Sheets like this one are stacked 140 mm high to form the iron core of an eight-pole servo motor's stator.

- Rotor inside: 118 across, with 1 mm of air all round
- Casing outside: bore 190, shrunk on with 0.3 mm of grip on the diameter
- 36 slots, each taking 84 enamelled wires of 1.0 mm, a 0.4 mm liner and a 1 mm wedge; the wires are fed in from the bore
- Screws from the casing, up to 6 mm thick, reach in to 93 from the axis at the top and both sides, to clock and lock the stack
- Field alternates at up to 133 Hz; winding at about 112 °C
- 112,000 sheets a year

At 112,000 a year a progressive die pays for itself, so the sheet is stamped from coated 0.5 mm electrical steel. That thickness keeps eddy losses acceptable at 133 Hz.

The teeth have parallel sides, 5.4 mm wide, so the flux meets the same section all the way out. The slot widens instead, to about 156 mm². The 84 wires are 66 mm² of copper, a fill of 42 %, which leaves room for paper and for winding by hand. The slot mouth is 2.5 mm, wide enough to feed 1.0 mm wires through.

Behind the slots 11.6 mm of iron, or 9.5 at the notches, closes the path between poles. The outside is 190.3 for the shrink fit. Four notches, 6.2 wide and cut in to 93 from the axis, take the screws. They lie a quarter turn apart, nine slots each, so a sheet lines up in any of four positions.

The part in build123d (millimetres):

```python
"""Stator lamination."""

from math import cos, pi, tan
from build123d import *

STATOR_OD, STATOR_ID, STATOR_GRIP = 190, 120, 0.3  # the least grip still carries 1500 N m with the housing at 125 C
SHEET_T = 0.5
SLOTS, TOOTH_W, SLOT_MOUTH, TIP_R, SLOT_TOP_R, SLOT_FOOT_R, SLOT_CORNER = 36, 5.4, 2.5, 61, 62.2, 83.5, 1
NOTCH_W, NOTCH_DEPTH, NOTCHES = 6.2, 2, 4  # for the stacking keys, the key screw and the lock screws


def slot_band(r0, r1, inset=0):
    """Corners of the part of a slot between two radii; its flanks are those of parallel teeth."""
    half = lambda r: r * tan(pi / SLOTS) - TOOTH_W / 2 / cos(pi / SLOTS) - inset
    return [(r0, -half(r0)), (r1, -half(r1)), (r1, half(r1)), (r0, half(r0))]


def slot_outline():
    """One slot along +x, open to the bore."""
    mouth = [(TIP_R, SLOT_MOUTH / 2), (STATOR_ID / 2 - 1, SLOT_MOUTH / 2)]
    return [*slot_band(SLOT_TOP_R, SLOT_FOOT_R), *mouth, *[(x, -y) for x, y in reversed(mouth)]]


def slot_sketch(corners):
    with BuildSketch() as slot:
        Polygon(*corners, align=None)
        fillet(slot.vertices().group_by(Axis.X)[-1], SLOT_CORNER)
    return slot.sketch


slot = slot_sketch(slot_outline())
with BuildPart() as lamination:
    with BuildSketch():
        Circle((STATOR_OD + STATOR_GRIP) / 2)
        Circle(STATOR_ID / 2, mode=Mode.SUBTRACT)
        with PolarLocations(0, SLOTS):
            add(slot, mode=Mode.SUBTRACT)
        with PolarLocations(STATOR_OD / 2, NOTCHES):
            Rectangle(2 * NOTCH_DEPTH, NOTCH_W, mode=Mode.SUBTRACT)
    extrude(amount=SHEET_T)

result = lamination.part
```
